This part carries the output of a robot joint's gear into the next link. Heights count from the face where the two links meet, positive toward the gear.

- Next link: Ø88 register, 5.5 deep; ten M4 screws on Ø98, every 30° except at 0° and 180°; a Ø3 dowel 3 mm proud at 0°. The screws (washers Ø9, heads 3.6 high, 3 kN each) are already in place and can be reached only from the side.
- Joint housing: Ø116, starts at +7.
- Gear ring: Ø85 outside, Ø65 bore, face at +8; sixteen Ø4.5 holes on Ø77, with M4 threads behind them from +19.
- Motor shaft's bearing: 32 x 7, from +2.5 to +9.5, free to float.
- A Ø15.04 wire tube ends here; wires pass on through a rubber bush made for a Ø13 hole.
- Grease comes from the link at 180°, 3 mm below the face, and must reach the gear's bore.
- Torque: 207 N m in an emergency stop.
- 2,100 a year.

The screws can't be put in from above, so the flange has to go over them. Ten keyholes of Ø9.4 let the washers through, and an 11° twist brings the screws to the ends of 4.5 mm slots, where each washer clears its keyhole by 0.2 mm. A 3.1 mm groove guides the dowel. Ten screws at 3 kN hold 10 x 3,000 x 0.15 x 0.049 = 220 N m, just above the 207.

The rim is 3 mm thick, which leaves 4 mm below the housing for heads and spanner. 7075-T6 bears the partly supported washers easily, at about 85 MPa.

The part is turned, so that the Ø87.9 spigot, the Ø64.96 pilot for the gear, the bearing seat and the tube's seat share one axis; slots and holes are milled. Sixteen M4 x 25 screws sink their heads in the 5 mm spigot and reach 6 mm into the gear's thread. Two crossing Ø3 holes lead the grease inward between them.

The model, in CadQuery:

```python
"""Large output flange. The face where the two links meet lies at z = -66, and z points toward the gear."""

import math
import cadquery as cq


class LARGE:
    r = 58
    face = -66
    flange_t = 3
    screw = 4
    screw_r = 49
    screw_step = 30
    twist = 11
    spigot_r = 44
    # Size 25 hat-type strain wave unit
    gear_face = -58
    spline_r = 42.5
    teeth_r = 32.5
    out_screw_r = 38.5
    out_screws = 16
    out_screw_seat = -66
    grease_r = 29
    # Motor, shafts and brake
    bearing = (20, 32, 7)
    rear_bearing = (15, 24, 5)
    tube_bore = 12


SPIGOT_LEN = 5
PILOT_H = 1.5
DOWEL_D = 3
LEAD_IN = 0.5
PLAY = 0.04
REGISTER_PLAY = 0.1
SLIP = 0.02
END_FLOAT = 0.3
GREASE_WAY_D = 3
TUBE_SEAT = 4.5
BUSH_WALL = 0.5
CLEARANCE = {2: 2.4, 2.5: 2.9, 3: 3.4, 4: 4.5, 5: 5.5, 6: 6.6}
HEAD_D = {2: 3.8, 2.5: 4.5, 3: 5.5, 4: 7, 5: 8.5, 6: 10, 8: 13}
HEXAGON = {3: (5.5, 2, 7, 0.5), 4: (7, 2.8, 9, 0.8)}  # across flats, head, washer and its thickness


def tan(degrees):
    return math.tan(math.radians(degrees))


def polar(r, degrees, center=(0, 0)):
    """A point on a circle about the center."""
    a = math.radians(degrees)
    return center[0] + r * math.cos(a), center[1] + r * math.sin(a)


def section(*points):
    """Half of a round piece's section, as (radius, z)."""
    return cq.Workplane("XZ").polyline(points).close()


def drilled(d, depth):
    """A blind hole down from z = 0, with the drill's point."""
    return section((0, 0), (d / 2, 0), (d / 2, -depth), (0, -depth - d / 2 / tan(59))).revolve(360, (0, 0), (0, 1))


def coupling_angles(s):
    """Five screws on each side; the dowel stands at 0 and the grease screw at 180."""
    return [a for a in range(0, 360, s.screw_step) if a % 180]


def keyhole_d(s):
    return HEXAGON[s.screw][2] + 0.4


def twist_slots(s):
    """The keyholes for the coupling screws, and the guide groove for the dowel."""
    slots = cq.Workplane("XY", origin=(0, 0, s.face))
    for angle, width in [(a, CLEARANCE[s.screw]) for a in coupling_angles(s)] + [(0, DOWEL_D + 0.1)]:
        inner, outer = s.screw_r - width / 2, s.screw_r + width / 2
        middle, end = angle + s.twist / 2, angle + s.twist
        slots = (
            slots.moveTo(*polar(outer, angle))
            .threePointArc(polar(outer, middle), polar(outer, end))
            .threePointArc(polar(width / 2, end + 90, polar(s.screw_r, end)), polar(inner, end))
            .threePointArc(polar(inner, middle), polar(inner, angle))
            .threePointArc(polar(width / 2, angle - 90, polar(s.screw_r, angle)), polar(outer, angle))
            .close()
        )
    keyholes = (
        cq.Workplane("XY", origin=(0, 0, s.face))
        .pushPoints([polar(s.screw_r, a + s.twist) for a in coupling_angles(s)])
        .circle(keyhole_d(s) / 2)
        .extrude(s.flange_t)
    )
    return slots.extrude(s.flange_t).union(keyholes)


def coupling_side(s):
    """Spigot and rim of a flange, from the spigot's end outward and up."""
    spigot, end, top = s.spigot_r - REGISTER_PLAY / 2, s.face - SPIGOT_LEN, s.face + s.flange_t
    return [(spigot - LEAD_IN, end), (spigot, end + LEAD_IN), (spigot, s.face), (s.r - 0.3, s.face), (s.r, s.face + 0.3), (s.r, top)]


def front_bearing_z(s):
    return s.gear_face + PILOT_H - s.bearing[2]


def tube_foot(s):
    return front_bearing_z(s) - 1 - TUBE_SEAT


def output_flange_outside(s):
    pilot, top = s.teeth_r - PLAY / 2, s.gear_face + PILOT_H
    return coupling_side(s) + [(s.spline_r, s.face + s.flange_t), (s.spline_r, s.gear_face), (pilot, s.gear_face), (pilot, top - LEAD_IN), (pilot - LEAD_IN, top)]


def output_flange_bore(s):
    """From the gear's side: the seat in which the front bearing floats, relief, seat of the wire tube, and the way for the wires."""
    seat, top, floor = (s.bearing[1] + SLIP) / 2, s.gear_face + PILOT_H, front_bearing_z(s)
    tube, way, end = s.rear_bearing[0] / 2, s.tube_bore / 2 + BUSH_WALL, s.face - SPIGOT_LEN
    return [(seat + LEAD_IN, top), (seat, top - LEAD_IN), (seat, floor - END_FLOAT), (seat - 2, floor - END_FLOAT), (seat - 2, floor - 1), (tube + 0.3, floor - 1), (tube, floor - 1.3), (tube, tube_foot(s)), (way, tube_foot(s)), (way, end)]


def counterbore_d(d):
    return HEAD_D[d] + 0.5


def grease_way(s):
    """Two holes that lead the grease from the coupling to the gear."""
    z, top = s.face - SPIGOT_LEN / 2, s.gear_face + PILOT_H
    inward = drilled(GREASE_WAY_D, s.spigot_r - s.grease_r).rotate((0, 0, 0), (0, 1, 0), -90).translate((-s.spigot_r, 0, z))
    down = drilled(GREASE_WAY_D, top - z).translate((-s.grease_r, 0, top))
    return inward, down


s = LARGE

part = (
    section(*output_flange_outside(s), *output_flange_bore(s))
    .revolve(360, (0, 0), (0, 1))
    .cut(twist_slots(s))
    .faces("<Z")
    .workplane()
    .polarArray(s.out_screw_r, 180 / s.out_screws, 360, s.out_screws)
    .cboreHole(CLEARANCE[s.screw], counterbore_d(s.screw), s.out_screw_seat - (s.face - SPIGOT_LEN))
)
for hole in grease_way(s):
    part = part.cut(hole)

result = part
```
